- Upright at either end of a three-legged transformer core, carrying one phase's flux through its coil: 15.0 mWb peak at 60 Hz, at 1.5 T or less.
- The coil's rectangular bore is 94 mm wide and 132 mm deep. Wedges need 6 mm of that depth at front and rear.
- The coil is lowered over the leg from above, before the upper yoke goes on.
- Yokes above and below are 90 mm high and 120 mm deep, with 380 mm between them. Their ends are cut at 45°, and successive pairs of sheets end 5 mm beyond and 5 mm short of the leg's outer face line. Where the lower yoke is long, the upper one is short.
- The joints must add little loss or hum.
- Core and coils are varnished and baked together.
- 3,000 a year, two per transformer.

The coil bore sets the section. Wedges leave 120 mm of depth, and 90 mm of width leaves 2 mm of air each side for lowering the coil. With 95% steel the flux density is 0.0150 / (0.090 x 0.120 x 0.95) = 1.46 T, inside the 1.5 T limit.

Each sheet of grain-oriented steel is a trapezium, 560 mm along the outer edge and 380 mm along the window, with 45° ends. The grain runs up the leg, and the mitre lets flux turn into the yoke without a long path across it.

All sheets share this one outline. They are stacked in pairs, 5 mm high and 5 mm low by turns, which laps every joint by 10 mm. Flux can then step into the next pair instead of crossing the gap. One outline also means one shear setting for the whole stack.

The leg has no holes, so its full section carries flux. Varnish bonds the sheets.

CAD program (CadQuery, mm):

```python
"""Outer leg."""

import cadquery as cq

LEG = 90
STACK = 120
WINDOW_H = 380
CORE_H = WINDOW_H + 2 * LEG
LAP, PACKETS = 10, 15  # the legs' sheets lie high and low by turns, so that every mitre is lapped


def laminations(sheet):
    """sheet(s) is the outline in a packet whose legs lie s high."""
    stack = cq.Workplane("XZ")  # the laps change every two sheets, drawn as thicker packets
    for k in range(PACKETS):
        packet = (
            cq.Workplane("XZ")
            .workplane(offset=k * STACK / PACKETS - STACK / 2)
            .polyline(sheet((-1) ** k * LAP / 2))
            .close()
            .extrude(STACK / PACKETS)
        )
        stack = stack.union(packet)
    return stack


x = LEG / 2

result = laminations(lambda s: [(-x, s - WINDOW_H / 2), (x, s - CORE_H / 2), (x, s + CORE_H / 2), (-x, s + WINDOW_H / 2)])
```
